While a gas grill's burners are cleaned round, a loose sheet cover has to stand upright in front of them. Design the holder that keeps it from falling forward. Heights are from a fixed sheet-metal ledge below the burners; depths are from the front of the burners' wire guards.

- The ledge is level, 196 mm wide, and reaches from 12 mm in front of the guards to 15 mm behind their front.
- The lowest guard wires start about 50 mm above the ledge.
- The cover is up to 1.5 mm thick, and is lifted in and out from above.
- Allow for a knock of 20 N at the top.
- Radiant heat and dripping fat: as little metal as possible should stand before the flames.
- It stays on the ledge for good.
- 150 a year.

The cover only needs something in front of it; the wire guards already stop it from behind. A small bent plate with two upright fingers does that, and it hides little of the burners.

It is laser-cut from 2 mm stainless 304 and has one bend. A foot 14 mm deep is welded to the ledge. The plate is 94 mm wide and 34 mm high, and the two prongs, 60 mm apart, rise to 83 mm. They stand past the lowest guard wires, so the cover is held between the two. The slot there is 2.3 mm wide, enough for a 1.5 mm sheet.

Each prong tapers from 12 to 6 mm and has rounded tips, which help the cover in. A 20 N knock at their tips, shared by both, gives 10 × 49 / 8 = 61 MPa at their roots.

Higher up, a knock levers the cover on the lowest guard wire, 31 mm below the tips. At 160 mm above the ledge, 20 N becomes 20 × 108 / 31 = 70 N on the prongs, or 35 × 49 / 8 = 214 MPa, and 304 yields at about 210. The prongs alone don't hold a cover that tall, so its top is also clipped to a guard wire.

The clips belong to the cover, and its designer is asked for two, set 100 mm apart. Each is a 15 mm wide strip of 1 mm stainless, bent to an upside-down U with a gap of 6 mm and legs 8 mm deep. The cover's top edge must lie within 2 mm of the top of a guard wire. The clips are pushed down over edge and wire once the cover stands, and come off before it is lifted out.

The wires are 3.4 mm thick, so the clips stop a 1.5 mm cover after 6 - 1.5 - 3.4 = 1.1 mm. At 160 mm, the slot lets it lean by 0.8 × 108 / 31 = 2.8 mm before the prongs are loaded, and by more higher up. The wire therefore takes the knock: over its span of 200 mm, 10 N at each clip gives 10 × 50 / 3.9 = 130 MPa.

CAD program (build123d, mm):

```python
"""Cover prongs. Hold the loose cover while the radiants are cleaned round.

The ledge's top is z = 239 and the wire guards' front is y = 350.3; the burners lie toward +y.
The cover's own two clips hold its top to a guard wire.
"""

import math
from build123d import *

Y = Vector(0, 1, 0)
Z = Vector(0, 0, 1)
THIN = 1
STOUT = 2


def at_y(y, points):
    return [(p[0], y, *p[1:]) for p in points]


def at_z(z, points):
    return [(*p[:2], z, *p[2:]) for p in points]


def rect(u0, u1, v0, v1, *radius):
    return [(u0, v0, *radius), (u1, v0, *radius), (u1, v1, *radius), (u0, v1, *radius)]


def outline(corners):
    """A polygon in the open sketch; a third number rounds that corner."""
    face = Face(Wire.make_polygon([c[:2] for c in corners]))
    for corner in corners:
        if len(corner) > 2:
            face = face.fillet_2d(corner[2], [face.vertices().sort_by_distance((*corner[:2], 0))[0]])
    add(face)


def slab(plane, corners, thickness, mode=Mode.ADD):
    """Sketches a polygon and extrudes it."""
    with BuildSketch(plane) as sketch:
        outline(corners)
    extrude(sketch.sketch, amount=thickness, dir=plane.z_dir, mode=mode)


def inset(corners, distances):
    """Moves each side of a counter-clockwise polygon inward by its distance; side k runs from corner k.
    Where a bend ends in a straight edge, a relief is notched."""
    points, count = [], len(corners)
    for k, corner in enumerate(corners):
        here = Vector(*corner[:2])
        u, v = (here - Vector(*corners[k - 1][:2])).normalized(), (Vector(*corners[(k + 1) % count][:2]) - here).normalized()
        a, b, sine = distances[k - 1], distances[k], u.cross(v).Z
        if abs(sine) > 1e-6:
            moved = [(here + (v * a - u * b) / sine, corner[2:])]
        else:
            notch, deep = (u if a > b else -u) * min(max(a, b), 2), max(a, b)
            moved = [(here + Z.cross(u) * deep + notch, ()), (here + Z.cross(u) * min(a, b) + notch, ())][::1 if a > b else -1] if a != b else []
        points += [(p.X, p.Y, *radius) for p, radius in moved]
    return points


def fold(t, inward, *faces):
    """Folded sheet, t thick, inside radius t. The faces are those of one skin, drawn to sharp corners; the metal lies on
    the inward side of the first. Each later face is bent from the first earlier one that it shares an edge with; other
    shared edges are open corners, which are welded."""
    def sides(face):
        return [(tuple(round(c, 3) for c in a[:3]), tuple(round(c, 3) for c in b[:3])) for a, b in zip(face, face[1:] + face[:1])]

    def normal(face):
        points = [Vector(*p[:3]) for p in face]
        return sum((a.cross(b) for a, b in zip(points, points[1:] + points[:1])), Vector()).normalized()

    faces, parents = [list(face) for face in faces], {}
    if normal(faces[0]).dot(Vector(inward)) < 0:
        faces[0].reverse()
    for k in range(1, len(faces)):
        parents[k] = next(j for j in range(k) if any(s in sides(faces[j]) or s[::-1] in sides(faces[j]) for s in sides(faces[k])))
        if set(sides(faces[k])) & set(sides(faces[parents[k]])):
            faces[k].reverse()
    normals, trims, bends = [normal(face) for face in faces], [[0] * len(face) for face in faces], []
    for k in range(1, len(faces)):
        for j in range(k):
            for i, (a, b) in enumerate(sides(faces[j])):
                if (b, a) in sides(faces[k]):
                    a_, way = Vector(*faces[j][i][:3]), (Vector(*faces[j][(i + 1) % len(faces[j])][:3]) - Vector(*faces[j][i][:3])).normalized()
                    angle = math.atan2(normals[k].cross(normals[j]).dot(way), normals[k].dot(normals[j]))
                    radius = 2 * t if angle > 0 else t
                    back = radius * math.tan(abs(angle) / 2) if parents[k] == j else t * math.tan(abs(angle) / 2) + 0.1
                    trims[j][i] = trims[k][sides(faces[k]).index((b, a))] = back
                    if parents[k] == j:
                        bends.append((j, k, a_, way, angle, radius, back, (Vector(b) - Vector(a)).length))
    flats = []
    for face, up, trim in zip(faces, normals, trims):
        plane = Plane(Vector(*face[0][:3]), x_dir=Vector(*face[1][:3]) - Vector(*face[0][:3]), z_dir=up)
        corners = inset([(*tuple(plane.to_local_coords(Vector(*p[:3])))[:2], *p[3:]) for p in face], trim)
        flats.append([plane.from_local_coords(Vector(*c[:2])) for c in corners])
        slab(plane, corners, t)
    for j, k, start, way, angle, radius, back, length in bends:
        first, last = 0, length
        for f, sense in ((j, 1), (k, -1)):
            into = normals[f].cross(way) * sense
            ends = [[(p - start).dot(way) for p in pair] for pair in zip(flats[f], flats[f][1:] + flats[f][:1]) if all(abs((p - start).dot(into) - back) < 1e-4 for p in pair)]
            ends = max(ends, key=lambda e: min(max(e), length) - max(min(e), 0))
            first, last = max(first, min(ends)), min(last, max(ends))
        root = start + normals[j].cross(way) * back
        section = Face(Wire.make_polygon([root + way * first, root + way * last, root + way * last + normals[j] * t, root + way * first + normals[j] * t]))
        revolve(section, axis=Axis(root + normals[j] * math.copysign(radius, angle), way * -math.copysign(1, angle)), revolution_arc=math.degrees(abs(angle)))


APRON_Z = 238
PRONG_Y = 346

z, top = APRON_Z + THIN, 322
prongs = [p for x in (17, -43) for p in ((x + 6, z + 34), (x + 3, top, 2), (x - 3, top, 2), (x - 6, z + 34))]
with BuildPart() as plate:
    fold(STOUT, Y, at_y(PRONG_Y, [(-60, z), (34, z), (34, z + 34), *prongs, (-60, z + 34)]), at_z(z, rect(-60, 34, PRONG_Y, PRONG_Y + 14)))

result = plate.part
```
